A forward radar is to be screwed to the nose of a drone's blown HDPE tank. Nothing may pierce the tank's wall, so a separate part must carry the screws. Datum: the middle of the recess's foot; x across, v up its floor.

- Recess: 10 mm deep, with a flat floor from v = -2 to 78 mm. The floor is 108 mm wide at v = 0, and each side leans in by 10° going up. The sides open outward by 0.95 mm per mm of height.
- Radar bracket: M3 screws at (±36, 6), (±42, 31) and (±36, 56), reaching up to 5 mm in. Its face lies 7 mm above the floor.
- Above the bracket, the recess should be filled flush with the nose, except for the radar's lead at x = 0, up to 15 mm wide with its sleeve.
- Radar and bracket: 0.5 kg, at 2 g.
- Pesticide, sun, hosing. 30,000 a year.

Welding is the way to hold on to a tank that can't be pierced, and that asks for the tank's own material. The plate is injection moulded in HDPE and hot-plate welded by its rim and six bosses.

It is a shallow tray turned face down: a 2.4 mm plate, its face 7 mm above the floor, on a rim of 2.4 mm. It is 77 mm high, follows the recess's slanting sides, and leaves about 1 mm there for the weld's position.

The bosses are 11 mm across at the welded face. Flanged blind brass nuts enter them from that face before welding. Once welded, each flange lies 0.5 mm below it, and the screws pull it against the plastic. The radar's 10 N is little for six of them.

The weld melts away about 1 mm of the rim and bosses, so both are moulded 1 mm longer toward the tank. Without this stock the hot plate would reach the flanges, and the plate's face would end about 6 mm above the floor instead of 7. With it, the flanges start 1.5 mm deep and end 0.5 mm deep.

At the head, a brow 9 mm wide rises the last 3 mm to the nose's surface. A gap of 22 mm in its middle passes the lead. The recess's sides slope away, so upright ends would leave 6.4 mm unfilled on each side at the nose's surface. The brow's ends therefore slope out with the recess from the plate's lower edge, and reach 5.1 mm further at the surface; that leaves 1.2 mm all the way up.

The part in build123d (millimetres):

```python
"""Tank end plate. Lines the recess in the tank's nose, hot-plate welded by its rim and bosses, and carries six nuts for a radar's bracket. The brow
over it, with its groove for the radar's lead, would lock the blow mould and stands on this plate"""

import math
from build123d import *

SIDE_DRAFT = 1.0  # bosses and outside walls
PANEL_DEPTH, PANEL_HALF, PANEL_FLARE, PANEL_SLOPE, PANEL_FOOT, PANEL_LEN, PANEL_T, BROW = 10, 54, 10, 0.95, -1, 76, 2.4, 9
PANEL_SCREWS = [(side * x, v) for x, v in ((36, 6), (42, 31), (36, 56)) for side in (1, -1)]
TANK_INSERT = {3: (4.6, 6.5, 7, 5.6), 4: (7, 8.5, 11, 7.5)}  # blind brass nuts: across, long, across the flange, depth of the thread
INSERT_FLANGE_T, INSERT_SUNK = 1.2, 0.5  # the flange lies under the welded face
WELD_STOCK = 1  # of rim and bosses, below z = 0: the hot-plate weld melts it away
PANEL_H, BOSS_H = (TANK_INSERT[d][1] + INSERT_SUNK for d in (3, 4))
BOSS_D = {3: 11, 4: 14}


def tan(degrees):
    return math.tan(math.radians(degrees))


def post(at, root, tip, d, lean=SIDE_DRAFT):
    """A drafted round boss or core pin along z, d across at its tip."""
    plane = Plane((*at, root), z_dir=(0, 0, tip - root))
    return Solid.make_cone(d / 2 + abs(tip - root) * tan(lean), d / 2, abs(tip - root), plane)


def rod(start, way, d, length):
    return Solid.make_cylinder(d / 2, length, Plane(start, z_dir=way))


def outline(points, plane=Plane.XY):
    """A polygon sketched on the plane, facing the same way as the plane."""
    area = sum(a[0] * b[1] - a[1] * b[0] for a, b in zip(points, points[1:] + points[:1]))
    with BuildSketch(plane) as sketch:
        Polygon(*(points if area > 0 else points[::-1]), align=None)
    return sketch.sketch


def insert_seat(at, d):
    """Takes a flanged nut from the face that is then welded down to z = 0, so that its screw draws the flange onto the boss."""
    across, length, flange, _ = TANK_INSERT[d]
    return [rod((*at, -WELD_STOCK), (0, 0, 1), flange + 0.2, WELD_STOCK + INSERT_SUNK + INSERT_FLANGE_T), post(at, 0, INSERT_SUNK + length, across)]


under = PANEL_H - PANEL_T

def half(v, high):
    return PANEL_HALF - 1.2 + high * PANEL_SLOPE - v * tan(PANEL_FLARE)

def plan(high, inset=0.0):
    foot, head = PANEL_FOOT + inset, PANEL_LEN - inset
    return [(side * (half(v, high) - inset), v) for side, v in ((-1, foot), (1, foot), (1, head), (-1, head))]

def brow(side, high):
    """Half of the brow at that height: its end slopes out with the recess, and its other sides lean in by their draft."""
    lean = (high - under) * tan(SIDE_DRAFT)
    foot, head = PANEL_LEN - BROW + lean, PANEL_LEN - lean
    return Wire.make_polygon([(side * x, v, high) for x, v in ((11 + lean, foot), (half(foot, high), foot), (half(head, high), head), (11 + lean, head))])

with BuildPart() as plate:
    extrude(outline(plan(under), Plane.XY.offset(under)), PANEL_T)
    extrude(outline(plan(0, 0.2), Plane.XY.offset(under)), -under - WELD_STOCK, taper=SIDE_DRAFT)
    extrude(outline(plan(0, 0.2 + PANEL_T), Plane.XY.offset(-WELD_STOCK)), under + WELD_STOCK, taper=SIDE_DRAFT, mode=Mode.SUBTRACT)
    add([post(p, under, -WELD_STOCK, BOSS_D[3]) for p in PANEL_SCREWS])
    for side in (1, -1):
        add(Solid.make_loft([brow(side, under), brow(side, PANEL_DEPTH)], True))
    add([room for p in PANEL_SCREWS for room in insert_seat(p, 3)], mode=Mode.SUBTRACT)

result = plate.part
```
